Four quadcopter arms, 15 mm wide and 4 mm thick, are gripped between a deck above and this plate below. From the centre, four M3 bolts come up from below at (±15.25, ±15.25) mm, one through each arm's root. The arms run out from there at 35.7° to the x axis, and six more M3 bolts come down from above at (±36.4, ±30.4) and (±22.6, 0). Those six must come undone from above with one key, without a spanner underneath. A motor lifts each arm with 12 N, 87.7 mm from its root bolt, so the root presses down on this plate with about 28 N. The ground is 5.5 mm below the arms' underside, and nothing may touch it. We need 1,500 a year.

To let the six arm bolts be worked from above, their nuts are fixed in the plate: the holes there are 4.2 mm, for knurled M3 press nuts. The four root bolts pass through 3.2 mm holes.

The plate is routed from 1.5 mm phenolic laminate. With 1.5 mm nut bodies below it, the nuts reach 3 mm under the arms and stay 2.5 mm off the ground. The root bolts' button heads, 1.65 mm high, hang lowest and stay 2.35 mm off it.

Four ears lie under the arms out to 32.5 mm from the root bolts, past the outer arm bolts at 26 mm, so each arm is gripped on both sides of its bolt. Between the ears the plate needs to reach only past the root bolts, so it ends 21 mm fore and aft of the centre. A 10 x 18 mm window in the middle saves a little mass where no bolt or arm bears.

CAD program (CadQuery, mm):

```python
"""Clamp plate."""

import math
import cadquery as cq

WHEELBASE = 218
SPREAD = 37.5  # angle of the diagonals to the cross axis
MOTOR_X = WHEELBASE / 2 * math.cos(math.radians(SPREAD))
MOTOR_Y = WHEELBASE / 2 * math.sin(math.radians(SPREAD))
STACK = 30.5 / 2  # standard 30.5 mm square of M3 for the boards
ARM_ANGLE = math.degrees(math.atan2(MOTOR_Y - STACK, MOTOR_X - STACK))
CORNERS = [(1, -1), (1, 1), (-1, 1), (-1, -1)]  # front left, rear left, rear right, front right
M3_CLEAR = 3.2
PLATE_T = 1.5
EAR_BOLT, EAR_END, EAR_IN, EAR_OUT = 26, 32.5, 9, 7.8  # along and across the arm
WAIST_X, WAIST_Y, WAIST_BULGE = 25, 7, 1.8
SIDE_BOLT_X = 22.6  # its head lifts out past the speed controller, a 39 mm wide board on the root bolts above the deck
PRESS_NUT_HOLE = 4.2
CLAMP_END = 21
CENTRE_WINDOW = (10, 18)


def turned(u, v, angle):
    c, s = math.cos(math.radians(angle)), math.sin(math.radians(angle))
    return u * c - v * s, u * s + v * c


def from_arm(along, across):
    """A place on the rear left arm, in the frame's x and y."""
    x, y = turned(along, across, ARM_ANGLE)
    return STACK + x, STACK + y


def four(x, y):
    return [(sx * x, sy * y) for sx, sy in CORNERS]


def both_sides(half):
    """Closes the +x half of an outline with its mirror image."""
    return half + [(-x, y, r) for x, y, r in reversed(half)]


def outline(corners):
    """A sketch through corners (x, y, radius), given anticlockwise."""
    points = [(x, y) for x, y, r in corners]
    face = cq.Sketch().polygon(points + points[:1])
    for x, y, r in corners:
        face = face.reset().vertices(cq.selectors.NearestToPointSelector((x, y, 0))).fillet(r)
    return face.reset()


STACK_BOLTS = four(STACK, STACK)
ARM_BOLTS = four(*from_arm(EAR_BOLT, 0)) + [(SIDE_BOLT_X, 0), (-SIDE_BOLT_X, 0)]
EAR = [(WAIST_X, WAIST_Y, 8), (*from_arm(22, -EAR_IN - 0.4), 20), (*from_arm(EAR_END, -EAR_IN), 3), (*from_arm(EAR_END, EAR_OUT), 3)]
EARS = [(x, -y, r) for x, y, r in reversed(EAR)] + [(WAIST_X + WAIST_BULGE, 0, 10)] + EAR

x = from_arm(-1, EAR_OUT)[0]
window = cq.Workplane("XY").rect(*CENTRE_WINDOW).extrude(PLATE_T).edges("|Z").fillet(3)
plate = (
    cq.Workplane("XY")
    .placeSketch(outline(both_sides([(x, -CLAMP_END, 8), *EARS, (x, CLAMP_END, 8)])))
    .extrude(PLATE_T)
    .cut(window)
    .pushPoints(STACK_BOLTS)
    .circle(M3_CLEAR / 2)
    .cutThruAll()
    .pushPoints(ARM_BOLTS)
    .circle(PRESS_NUT_HOLE / 2)
    .cutThruAll()
)

result = plate
```
